Inside the middle coil of a three-phase transformer stands a limb that leads the flux between two yokes, at 12.83 V a turn and 50 Hz, immersed in hot oil and energised all year. The yokes' centre lines are 835 mm apart with 620 mm clear between them, and each is a stack of strips up to 215 mm wide and 210 mm deep in all, with a 90° notch at the limb's axis, whose tip steps from the yoke's centre line to 10 mm short of it over six sheets; the coil's paper tube, 222 mm in bore and flattened on one side to 105.7 mm from the axis, is lowered over the limb and centred by wedges cut to suit it. Iron loss must be low and the coil's turns short, and 300 limbs are needed a year.

Every turn of the coil goes round this limb, so the iron should fill the round tube as far as it can. Eight packets of strip, from 215 mm wide in the middle to 65 mm at the faces, make a stepped section within a 220 mm circle. They fill 35,675 / 38,013 = 94 % of it; a square would fill 64 %. That leaves 1 mm of play in the tube, and at a depth of 210 mm 0.7 mm at its flat.

With 96 % of the section iron, the flux density is 12.83 / (222 × 0.0342) = 1.69 T. The strip is 0.27 mm grain-oriented steel with its grain along the limb, for low loss.

Both ends come to a 90° point that fits the yokes' notches, so half of the flux can turn each way at a 45° joint. The widest strips measure 835 mm from point to point. Over six sheets each end steps back by 10 mm, so the joints overlap and leave no straight gap.

The part in CadQuery (millimetres):

```python
"""Centre limb. The laps at its ends are drawn from packet to packet; in the core they step from sheet to sheet."""

import cadquery as cq

STEPS = [(215, 46), (205, 79), (190, 110), (175, 133), (155, 156), (130, 177), (100, 196), (65, 210)]  # strip width, stack depth
CORE_LAP = 10
WINDOW_H = 620
YOKE_H = STEPS[0][0]


def packets(strip):
    """strip gives a lamination's corners from half its width and its mitre's shift."""
    part = cq.Workplane("XZ")
    done = 0
    for k, (width, depth) in enumerate(STEPS):
        packet = (
            cq.Workplane("XZ")
            .workplane(offset=done / 2)
            .polyline(strip(width / 2, k % 2 * CORE_LAP))
            .close()
            .extrude((depth - done) / 2)
        )
        part = part.union(packet)
        done = depth
    return part.union(part.mirror("XZ"))


h = (WINDOW_H + YOKE_H) / 2

result = packets(lambda w, s: [(-w, s + w - h), (0, s - h), (w, s + w - h), (w, h - w - s), (0, h - s), (-w, h - w - s)])
```
